On the idler shaft of a toy gearbox, something must keep the first gear away from the bearing at its end.

1. The shaft is a hexagon, 3.0 mm over the corners.
2. Datum: the inner face of the bearing's flange, which is 5.8 mm across. The gear's flat back stands 6.5 mm from it and turns at about 940 rpm. Its bore opens to 3.7 mm at that face.
3. Leave 0.2 to 0.4 mm free, so that the scatter of the parts never pinches the row of gears.
4. A wheel 18.7 mm across turns on a parallel axis 12 mm away, between 2.5 and 3.7 mm from the datum. Don't foul it.
5. The gears are greased. Neither end face may carry a burr or a stub.

Quantity: 20,000 a year.

This is a plain sleeve that rubs on a turning gear, so I mould it in acetal, which slides well against plastic and brass.

Its length is 6.2 mm. That leaves 0.3 mm in the 6.5 mm space, in the middle of the allowed range.

The neighbouring wheel sets the outside. Its rim comes within 12 − 9.35 = 2.65 mm of this shaft's axis. A sleeve of 5 mm, slightly smaller there through its draft, is about 0.18 mm clear when both run centred, though with all the play taken up they may just brush; one of 5.5 mm would foul. The 3.2 mm bore slips over the shaft's corners and leaves a 0.9 mm wall. The end faces still reach well beyond the gear's 3.7 mm chamfer.

The gate goes on the side, because a gate mark on an end face would use up the end play. It sits within 1 mm of one end, because farther along its stub could strike the neighbouring wheel, which is only about 0.18 mm away.

The model, in FreeCAD:

```python
"""Gear spacer."""

import math

import FreeCAD as App
import Part
from FreeCAD import Vector

DRAFT = 0.6
GEAR_STEP = 3.5
GEAR_PLAY = 0.05
BUSH_D, BUSH_BORE = 5, 3.2
SPACER_PLAY = 0.25  # with GEAR_PLAY, the 0.3 mm left free so that the row of gears is never pinched
FLANGE_T = 0.5
SEAM_X, CASE_X, CASE_WALL = -5, 14, 2
EYELET_X = CASE_X - CASE_WALL
FLANGE_X = EYELET_X - FLANGE_T
STEP_GEAR_X = [SEAM_X + k * GEAR_STEP for k in range(3)]

length = FLANGE_X + STEP_GEAR_X[0] - GEAR_PLAY - SPACER_PLAY

ring = Part.makeCone(BUSH_D / 2, BUSH_D / 2 - length * math.tan(math.radians(DRAFT)), length)
ring = ring.cut(Part.makeCylinder(BUSH_BORE / 2, length + 2, Vector(0, 0, -1)))

result = ring
Part.show(result)
```
